Behind a door that slides down, a delivery robot needs a fixed rear panel from the lower skirt up to the compartment's opening. Datum: floor under the body's middle, y rearward.

The body's skin is 450 x 520 in plan (sides R1500, ends R2000, corners R75). The door and its fittings fill the outer 15 mm of it. Door carriers pass at x ±199.5 to ±205.5, y 166 to 196, down to z 322. The skirt's top is at z 281; side covers end at y 172. The compartment's liner ends at y 172, its floor at z 679; its mouth is 330 wide, with a flat flange round it.

Support comes from a steel bracket, 280 wide, with its top at z 667 and a rear face at y 234 with M4 threads at x ±95, z 648, and from frame faces at y 222, x ±130, z 271, also M4. On the bracket's top stand a bearing housing, 38 across and 8.5 high, at x 0, y 193, and a nut, 8 across, with a stud that rises 4, at x 42, y 193. A guest may lean on the top edge with 250 N at x 100, and on a level floor a spilt drink mustn't run out over it. We build 3,000 robots a year.

The door needs the outer 15 mm, so the wall lies 17 inside the skin and leaves 2 mm. Its foot spreads out to the full skin as a ledge over the skirt. The panel is ABS, 3 thick, moulded in one piece.

A leaning guest is the main load. Ten ribs run under the sill and stand on the steel bracket. They are 1.2 thick at the front and, with their draft, about 2.5 at the rear wall. If one rib takes all 250 N, spread evenly over about 53 mm of length, its thin end sees 250/(1.2 x 53) = 3.9 MPa, and the rest less. The ribs have R0.8 at their roots.

An upstand, 340 wide and 5 high, keeps liquid in. It stands 2 mm off the liner, which leaves room for a squeezed foam seal.

The upper screws sit in dimples that reach the bracket's face at y 234, so their heads stay below the surface that the door passes. The lower tabs are hidden by the skirt. A thin web closes the feet of the carriers' slots below z 320.

The part in CadQuery (millimetres):

```python
"""Waist panel."""

import math
import cadquery as cq

HALF_W, HALF_L = 225, 260
SIDE_R, END_R, CORNER_R = 1500, 2000, 75
WALL = 3  # of all covers
DRAFT = 0.6  # degrees
SLOPE = math.tan(math.radians(DRAFT))
SHUT_OFF = 3  # degrees, of edges along which the mould's halves close on each other
SHUT_SLOPE = math.tan(math.radians(SHUT_OFF))
COVE, RIB_ROOT_R = WALL / 2, 0.8  # radii in the inside corners between walls, and at the roots of ribs that bear load
SEAM = 0.6  # gap between two covers
SEAM_Y = 172  # where the side panels end
TAB_X = 206.9
WAIST_TAB_Y = 222
TAB_W = 24
TAB_END = 8
LOW_TAB_Z = 271
WAIST_TAB_X = 130
COLLAR_Z = 281
WAIST_DEPTH, SILL_Z = 17, 680
LEDGE_Z, LEDGE_R, LEDGE_BLEND = COLLAR_Z + SEAM, 2.5, 2  # the waist's foot lies over the rear skirt
UPSTAND_W, UPSTAND_T, UPSTAND_H = 340, 2.4, 5  # on the sill: it keeps a spilt drink in the compartment
SILL_SEAL_FITTED = 2
SILL_RIB_X, SILL_RIB_Y, SILL_RIB_T = (22, 34, 62, 104, 136), 175, 1.2  # ribs under the sill, which stand on the top bracket
WAIST_SCREW_X, WAIST_SCREW_Z, WAIST_SEAT_Y = 95, 648, 234  # behind the door
SLOT_FOOT_Z = 320
END_BUFFER = (15, 10, 4, 6)
BULKHEAD_T = 2
YOKE_Z = (613, 655)
TOP_BRACKET_Z = YOKE_Z[1] + END_BUFFER[1]
SILL_RIB_Z = TOP_BRACKET_Z + BULKHEAD_T


def both(half):
    return (-half, half)


def block(xs, ys, zs):
    (x0, x1), (y0, y1), (z0, z1) = sorted(xs), sorted(ys), sorted(zs)
    return cq.Workplane(origin=(x0, y0, z0)).box(x1 - x0, y1 - y0, z1 - z0, centered=False)


def across(points, half):
    """A profile of (y, z) points, extruded from -half to half along x."""
    return cq.Workplane("YZ", origin=(-half, 0, 0)).polyline(points).close().extrude(2 * half)


def wedges(xs, width, ys, zs, slope):
    """Upright wedges: width at the first y, widening by slope on each side toward the second."""
    (y0, y1), half = ys, width / 2
    flare = (y1 - y0) * slope
    sketch = cq.Workplane(origin=(0, 0, zs[0]))
    for x in xs:
        sketch = sketch.polyline(
            [(x - half, y0), (x + half, y0), (x + half + flare, y1), (x - half - flare, y1)]
        ).close()
    return sketch.extrude(zs[1] - zs[0])


def screw_holes(xs, y, z):
    """Cutters for holes through a wall whose inner face is on the plane y."""
    return cq.Workplane("XZ", origin=(0, y, 0)).pushPoints([(x, z) for x in xs]).circle(4.5 / 2).extrude(-WALL)


def plan(inset, z):
    """The body's outline, moved inward by inset."""
    side, end = cq.Vector(HALF_W - SIDE_R, 0), cq.Vector(0, HALF_L - END_R)
    a, b, apart = SIDE_R - CORNER_R, END_R - CORNER_R, (end - side).Length
    turn = math.acos((a * a + apart * apart - b * b) / (2 * a * apart))
    heading = math.atan2(end.y - side.y, end.x - side.x) + turn
    corner = side + cq.Vector(math.cos(heading), math.sin(heading)) * a
    from_side, from_end = (corner - side).normalized(), (corner - end).normalized()
    p = side + from_side * (SIDE_R - inset)
    q = end + from_end * (END_R - inset)
    m = corner + (from_side + from_end).normalized() * (CORNER_R - inset)
    sketch = cq.Workplane(origin=(0, 0, z)).moveTo(p.x, -p.y)
    for s in (1, -1):
        sketch = (
            sketch.threePointArc((s * (HALF_W - inset), 0), (s * p.x, s * p.y))
            .threePointArc((s * m.x, s * m.y), (s * q.x, s * q.y))
            .threePointArc((0, s * (HALF_L - inset)), (-s * q.x, s * q.y))
            .threePointArc((-s * m.x, s * m.y), (-s * p.x, s * p.y))
        )
    return sketch.close()


def column(inset, z0=-60, z1=1150):
    return plan(inset, z0).extrude(z1 - z0)


SIDES = (-1, 1)  # left, right


def waist_body(inset):
    top, fall = SILL_Z - inset, (300 - SEAM_Y) * SLOPE
    layer = across([(SEAM_Y, 150), (300, 150 + fall), (300, top - fall), (SEAM_Y, top)], HALF_L + 60)
    body = column(WAIST_DEPTH + inset).intersect(layer)
    if inset:  # under the sill
        body = body.faces(">Z").edges("not <Y").fillet(COVE)
    seat_r = 11 / 2 + inset
    for x in both(WAIST_SCREW_X):
        seat = cq.Vector(x, WAIST_SEAT_Y + WALL - inset, WAIST_SCREW_Z)
        body = body.cut(
            cq.Workplane(obj=cq.Solid.makeCone(seat_r, seat_r + 15 * SHUT_SLOPE, 15, seat, cq.Vector(0, 1, 0)))
        )
    return body


def on_ledge(part):
    """Tilted about the ledge's tip, for its draft."""
    return part.rotate((0, HALF_L, LEDGE_Z), (1, HALF_L, LEDGE_Z), -DRAFT)


def under_ledge():
    return on_ledge(block(both(400), (0, 400), (0, LEDGE_Z)))


def at_rib_root(edge):
    """Whether an edge is where a sill rib meets the sill or the wall."""
    centre = edge.Center()
    if abs(centre.x) > SILL_RIB_X[-1] + 2 or edge.BoundingBox().xlen > 4:
        return False
    if not SILL_RIB_Z - 0.1 < centre.z < SILL_Z - WALL:
        return False
    return centre.y > WAIST_SEAT_Y or (centre.y > SILL_RIB_Y + 1 and centre.z > SILL_RIB_Z + 2)


seal_y = SEAM_Y + SILL_SEAL_FITTED

ledge = (
    plan(0, LEDGE_Z - 1)
    .extrude(WALL + 1)
    .faces(">Z")
    .edges()
    .fillet(LEDGE_R)
    .intersect(block(both(400), (SEAM_Y + SEAM, 400), (0, 400)))
)

ribs = (
    wedges(
        [s * x for s in SIDES for x in SILL_RIB_X], SILL_RIB_T, (SILL_RIB_Y, HALF_L), (SILL_RIB_Z, SILL_Z), SLOPE
    )
    .faces("<Y")
    .edges("<Z")
    .chamfer(2)
    .intersect(waist_body(WALL / 2))
)

upstand_y = seal_y + UPSTAND_T
upstand = (
    across(
        [
            (seal_y, SILL_Z - 1),
            (SEAM_Y + 10, SILL_Z - 1),
            (SEAM_Y + 10, SILL_Z - 10 * SLOPE),
            (upstand_y, SILL_Z - (upstand_y - SEAM_Y) * SLOPE),
            (upstand_y, SILL_Z + UPSTAND_H),
            (seal_y, SILL_Z + UPSTAND_H),
        ],
        UPSTAND_W / 2,
    )
    .edges(cq.selectors.NearestToPointSelector((0, upstand_y, SILL_Z)))
    .fillet(COVE)
)

# Tabs that reach down from the panel's edge and take a screw
tabs = (
    across(
        [
            (WAIST_TAB_Y, COLLAR_Z + 2.5),
            (WAIST_TAB_Y, LOW_TAB_Z - TAB_END),
            (WAIST_TAB_Y + WALL, LOW_TAB_Z - TAB_END),
            (WAIST_TAB_Y + WALL, COLLAR_Z),
            (HALF_L, COLLAR_Z + 0.5),
            (HALF_L, COLLAR_Z + WALL),
        ],
        HALF_W,
    )
    .edges(cq.selectors.NearestToPointSelector((0, WAIST_TAB_Y + WALL, COLLAR_Z)))
    .fillet(COVE)
    .intersect(wedges(both(WAIST_TAB_X), TAB_W, (WAIST_TAB_Y, 300), (COLLAR_Z - 40, COLLAR_Z + 40), SHUT_SLOPE))
    .intersect(column(WALL / 2))
    .cut(screw_holes(both(WAIST_TAB_X), WAIST_TAB_Y, LOW_TAB_Z))
)

panel = (
    waist_body(0)
    .union(plan(WAIST_DEPTH - LEDGE_BLEND - 1, LEDGE_Z + WALL - 1).extrude(LEDGE_BLEND + 2, taper=45))
    .intersect(block(both(400), (SEAM_Y, 400), (0, 1000)))
    .union(on_ledge(ledge))
    .union(block(both(TAB_X - SEAM), (SEAM_Y, SEAM_Y + 1.5), (COLLAR_Z, SLOT_FOOT_Z)))  # closes the slots' feet
    .cut(waist_body(WALL))
    .cut(under_ledge())
    .union(ribs)
)
panel = panel.edges().filter(at_rib_root).fillet(RIB_ROOT_R)
panel = (
    panel.union(upstand)
    .cut(block(both(UPSTAND_W / 2), (0, seal_y), (SILL_Z - 2 * WALL, SILL_Z + 1)))  # room for the seal
    .union(tabs)
    .cut(screw_holes(both(WAIST_SCREW_X), WAIST_SEAT_Y, WAIST_SCREW_Z))
)

result = panel
```
